- A charging handle swings in a vertical plane and leaves its box through a slotted side wall. This part stops the handle at both ends of its stroke, so that the thin wall isn't struck.
- Datum: the handle's pivot axis. The wall's inner face is 115 mm to the left. The wall is 2 mm stainless, and its own slot clears the handle by 1 mm.
- The handle is a flat bar, 18 mm high and 6 mm thick. It must stop at 17.5° above and 22.5° below the horizontal.
- A hook stick may pull it against the lower stop with 250 N, 335 mm from the pivot.
- A moving arm passes 10 mm inside the wall. A 1 mm rubber seal will be glued to the part's inner face, round the slot.
- Outdoor box, damp air. 1,500 a year.

Pulled straight down with 250 N, the handle presses on the lower stop with 250 × 310/128 = 605 N, since the slot's edge bears square on the sloping bar, 128 mm out along it. On the bare wall that would land on the edge of a 2 mm sheet. A 6 mm plate puts three times the metal behind it, and with the seal on it still leaves 3 mm to the moving arm.

The plate is laser-cut from 304 and welded inside the stainless wall. Its slot sets the stroke, so its ends follow from the handle's edges at the wall's face: 115 tan 17.5° + 9/cos 17.5° = 45.7 mm above the pivot, and 57.4 mm below. That makes 103 mm of height. The width is 8 mm, about 1 mm clear on each side of the bar.

Outside, the plate measures 36 x 143 mm. It leaves 14 mm beside the slot for gluing the seal, 16 mm above it, and 24 mm below, where the hand's pull lands.

The model, in build123d:

```python
"""Handle gate.

The face that lies on the wall is at x = 0; x runs into the box, and z up. The handle's pivot axis is at x = 115, z = 329.
The x values in BOX_X and CAM serve only to give the distance from wall to pivot.
"""

import math
from build123d import *

BOX_X = (-212, 126)
BOX_T = 2
ARM_Y = 382
CAM = (-95, 329)
HANDLE_ANGLE = 162.5
HANDLE_W = 18
HANDLE_SWING = 40
BAR_T = 6
HANDLE_SLOT_Y = (ARM_Y - 1, ARM_Y + BAR_T + 1)
CUT = Mode.SUBTRACT


def panel(xs, ys, radius=0, mode=Mode.ADD):
    with Locations((sum(xs) / 2, sum(ys) / 2)):
        if radius:
            RectangleRounded(xs[1] - xs[0], ys[1] - ys[0], radius, mode=mode)
        else:
            Rectangle(xs[1] - xs[0], ys[1] - ys[0], mode=mode)


def handle_slot(x, play=0):
    """The heights that the charging handle sweeps at that place."""
    up, down = math.radians(180 - HANDLE_ANGLE), math.radians(HANDLE_ANGLE + HANDLE_SWING - 180)
    run, half = CAM[0] - x, HANDLE_W / 2 + play
    return (CAM[1] - run * math.tan(down) - half / math.cos(down), CAM[1] + run * math.tan(up) + half / math.cos(up))


GATE_SLOT = handle_slot(BOX_X[0] + BOX_T)
GATE = ((ARM_Y - 15, ARM_Y + 21), (GATE_SLOT[0] - 24, GATE_SLOT[1] + 16), 4)

with BuildPart() as part:
    with BuildSketch(Plane.YZ):
        panel(*GATE)
        panel(HANDLE_SLOT_Y, GATE_SLOT, mode=CUT)
    extrude(amount=BAR_T)

result = part.part
```
